We need the crosswise members of a table-top base frame, 15 a year, all alike. Each stands between two parallel long rails, 30 mm square, whose facing sides are 420 mm apart. At mid-height each long rail has an 8.2 mm hole for an M8 x 45 screw with a 2 mm washer.

Measure along the member from its middle. A 6 mm base plate lies on top and is held by M6 screws at -170 and +85. In one position a post with an M6 thread also stands on top, at +175. In another a 12 mm plate is held from below by M6 screws at +90, +140 and +190; it carries a column that pulls with up to 30 N·m along the member. Top and underside are flush with the long rails. Indoor use, wiped with disinfectant.

The three positions need different M6 points on two faces, yet the members are to be alike. Slotted 30 mm profile in 6063-T6 settles that: an 8.2 mm slot in every face takes a slot nut wherever a screw comes, and nothing is drilled. At 15 a year the work is a saw cut and two threads.

The length is 420 mm, because the sawn ends set the distance between the long rails. The profile's central port is 6.8 mm, the tapping size for M8, and is threaded 20 mm deep at each end. The screw spends 2 mm in its washer and 30 mm in the long rail, so 13 mm engage, 1.6 diameters.

The column's 30 N·m acts over the 100 mm between the outer screws below: 30 / 0.1 = 300 N each, which the slot's 2.5 mm lips carry through the nuts. One screw an end would let a member turn; the base plate on top prevents it.

CAD program (CadQuery, mm):

```python
"""Cross rail."""

import cadquery as cq

SLOT_GAP, SLOT_LIP, SLOT_W, SLOT_SIDE, SLOT_FLOOR, SLOT_DEPTH = 8.2, 2.5, 15, 5.5, 7, 9  # profile slot 8
PORT_D = 6.8  # screw port for M8
RAIL = 30
BASE_NEAR = -220
COLUMN_Y = 320
COLUMN_W = 120
COLUMN_FRONT = COLUMN_Y - COLUMN_W / 2
FAR_RAIL_Y, NEAR_RAIL_Y = COLUMN_FRONT - RAIL / 2, BASE_NEAR + RAIL / 2
CROSS_L = FAR_RAIL_Y - NEAR_RAIL_Y - RAIL

half = [(SLOT_GAP / 2, 1), (SLOT_GAP / 2, -SLOT_LIP), (SLOT_W / 2, -SLOT_LIP), (SLOT_W / 2, -SLOT_SIDE), (SLOT_FLOOR / 2, -SLOT_DEPTH)]
slot = (
    cq.Workplane("XY", origin=(0, RAIL / 2, 0))
    .polyline([(-u, v) for u, v in half] + half[::-1])
    .close()
    .extrude(CROSS_L / 2, both=True)
)

rail = cq.Workplane("XY").box(RAIL, RAIL, CROSS_L).edges("|Z").fillet(2)
for angle in (0, 90, 180, 270):
    rail = rail.cut(slot.rotate((0, 0, 0), (0, 0, 1), angle))

rail = rail.faces(">Z").workplane(origin=(0, 0, 0)).hole(PORT_D)
for end in (">Z", "<Z"):
    rail = rail.faces(end).workplane(origin=(0, 0, 0)).hole(8, 20)

result = rail
```
